Each contact of our vacuum interrupter sits on a copper cup whose wall is slotted, so that the current runs round it and makes a magnetic field. That wall is too weak to carry the contact force, so a support inside the cup must take it. Heights count from the contact's back.

- Contact: a copper-chromium disc with radial slits that end 17 mm from the axis.
- Cup: 70 mm outside, with a 9 mm wall. Its floor starts at height 14 and has a 24 mm hole.
- Stem: its 23.9 mm spigot fills that hole from behind, down to height 15.

The contacts are pressed together with 4.1 kN and meet at 0.8 m/s, 10,000 times. The support must draw as little current as possible away from the cup. Everything is joined in a vacuum furnace, and no gas may stay trapped. There are six to a breaker, 4,800 a year.

The force should go straight from stem to contact, and the current should not. Stainless steel 304L has some 40 times copper's resistivity. The support's section is also only a seventh of the cup wall's 1,725 mm², so little current takes this way.

It is a short tube, turned from bar: 23.9 mm outside, 16 mm inside, 15 mm long. Its end enters the cup's hole by 1 mm, which centres it against the stem's spigot. A foot of 30 mm spreads the force over the contact, at 4,100 / 506 = 8 MPa, and stays inside the slits, where the disc is whole.

A 3 mm cross hole lets the bore be pumped out, since stem and contact close both ends. At that hole 224 mm² remain, and 4.1 kN makes 18 MPa. The blow of closing is higher and still to be tested.

The part in CadQuery (millimetres):

```python
"""Contact support. Takes the contact force past the slotted cup; being stainless, it carries next to no current."""

import cadquery as cq

BRAZE = 0.1

CUP_H = 22
CUP_FLOOR = 7
CUP_BORE = 24
VENT_D = 3

length, foot = CUP_H - CUP_FLOOR, (CUP_BORE - BRAZE) / 2

support = (
    cq.Workplane("XZ")
    .moveTo(8, 0)
    .lineTo(15, 0)
    .lineTo(15, 2)
    .lineTo(foot + 1, 2)
    .tangentArcPoint((foot, 3), relative=False)
    .lineTo(foot, length - 0.3)
    .lineTo(foot - 0.3, length)
    .lineTo(8, length)
    .close()
    .revolve(360, (0, 0), (0, 1))
)

vent = (
    cq.Workplane("YZ", origin=(0, 0, length / 2))
    .circle(VENT_D / 2)
    .extrude(20, both=True)
)

result = support.cut(vent)  # lets its bore be pumped out
```
